We need the floor of a benchtop steam autoclave, 300 a year. Everything stands on it: 135 kg, plus 18 kg of load and water, on four M12 levelling feet. Water may drip on it.

Datum is the bench under the middle of the cabinet's front face; x right, y back, z up, mm. Units stand at z 63. Feet, x/y: ±286/26, ±322/634. The front panel's inner face is at y 2, its side returns at x ±341.8, the rear panel at y 656.8. M5 cover screws, all z 73: both sides at y 40, rear at x 0 and ±290.

Screwed from below, M5, x/y: cradle -290/554, 100/554; partition 152/110, 152/440; condenser 160/634, 250/634; steam generator, radius 30 about 222/300, at 60°, 180°, 300°. From above: water pump 205/367, 205/423; vacuum pump 178/448, 278/448, 178/532, 278/532; valve 187/557, 293/557; fill pump -291/619, -233/619.

One floor has to carry 153 kg and give every unit its fixing. I use 3 mm DC01 sheet, laser cut, bent and powder coated against drips. Plain bends need no tool of their own at 300 a year.

The weight is 153 x 9.81 = 1,500 N. On an uneven bench two feet may take it all, 750 N each. All four edges therefore turn up 22 mm: a strip on edge is (22/3)² = 54 times as stiff as the same strip lying flat. The upstands also take the cover screws. They stop 8 mm short of each corner, so the bends stay clear of each other.

Sheet of 3 mm would hold fewer than two threads of M12, so the feet get 15 mm holes for the collars of weld nuts. Pumps, valve and covers get 6.4 mm holes for clinch nuts, which need no spanner underneath. Units with threads of their own get 5.5 mm clearance holes.

The part in OpenSCAD (millimetres):

```openscad
// Base.

$fn = 96;
eps = 0.01;

HALF = 345;
DEPTH = 660;
FLOOR = 60;
SKIN = 1.2;
SHEET = 2;
BASE_T = 3;
LIP = 22;
INNER = HALF - SKIN;
DECK = FLOOR + BASE_T;
BACK = DEPTH - SKIN;
FEET = [for (p = [[286, 26], [322, 634]], side = [-1, 1]) [side * p.x, p.y]];
WELD_COLLAR = 14.8;  // DIN 929 M12
WALL_X = 140;
CRADLE_Y = 540;
GENERATOR = [222, 300];
GEN_FEET = [for (angle = [60 : 120 : 300]) 30 * [cos(angle), sin(angle)]];
WATER_PUMP = [205, 395];
VACUUM_PUMP = [228, 490];
CHANGEOVER = [240, 557];
FILL_PUMP = [-262, BACK - SHEET - 38];
CONDENSER = [205, 618];
M5_CLEAR = 5.5;
CLINCH_HOLE = 6.4;
SCREW_Z = 73;
LOWER_SCREW_Y = 40;
REAR_SCREWS = [-290, 0, 290];
CRADLE_SCREWS = [for (x = [-290, 100]) [x, CRADLE_Y + 14]];
WALL_FOOT_SCREWS = [for (y = [110, 440]) [WALL_X + 12, y]];
VALVE_HOLES = [[-29, 0], [29, 0]];
WATER_HOLES = [[0, -28], [0, 28]];
CHANGE_HOLES = [[-53, 0], [53, 0]];
VACUUM_HOLES = [for (x = [-50, 50], y = [-42, 42]) [x, y]];
DECK_SCREWS = [
    for (p = WATER_HOLES) WATER_PUMP + p,
    for (p = VACUUM_HOLES) VACUUM_PUMP + p,
    for (p = CHANGE_HOLES) CHANGEOVER + p,
    for (p = VALVE_HOLES) FILL_PUMP + p
];
FRAME_HOLES = [for (x = [-45, 45]) [x, 16]];

half = INNER - SHEET;
rear = BACK - SHEET;
top = FLOOR + LIP;

// Area from a to b with rounded lower corners.
module trough(a, b, low, high, r) {
    hull() {
        for (x = [a + r, b - r])
            translate([x, low + r]) circle(r);
        translate([a, high - 1]) square([b - a, 1]);
    }
}

// Sheet with both ends bent up, extruded along z.
module strip(a, b, t, width) {
    linear_extrude(width)
        difference() {
            trough(a, b, FLOOR, top, 2 * t);
            trough(a + t, b - t, FLOOR + t, top + 1, t);
        }
}

// Holes through the floor.
module holes(places, d) {
    for (p = places)
        translate([p.x, p.y, FLOOR - 1])
            cylinder(d = d, h = BASE_T + 2);
}

difference() {
    union() {
        translate([0, rear - 8, 0])
            rotate([90, 0, 0])
                strip(-half, half, BASE_T, rear - SHEET - 16);
        translate([8 - half, 0, 0])
            rotate([90, 0, 90])
                strip(SHEET, rear, BASE_T, 2 * half - 16);
    }

    holes(FEET, WELD_COLLAR + 0.2);
    holes([for (p = GEN_FEET) GENERATOR + p], M5_CLEAR);
    holes(concat(CRADLE_SCREWS, WALL_FOOT_SCREWS, [for (p = FRAME_HOLES) CONDENSER + p]), M5_CLEAR);
    holes(DECK_SCREWS, CLINCH_HOLE);

    // Screws in the side lips
    for (side = [-1, 1])
        translate([side * (half - BASE_T / 2), LOWER_SCREW_Y, SCREW_Z])
            rotate([0, 90, 0])
                cylinder(d = CLINCH_HOLE, h = BASE_T + 2, center = true);

    // Screws in the rear lip
    for (x = REAR_SCREWS)
        translate([x, rear - BASE_T / 2, SCREW_Z])
            rotate([90, 0, 0])
                cylinder(d = CLINCH_HOLE, h = BASE_T + 2, center = true);
}
```
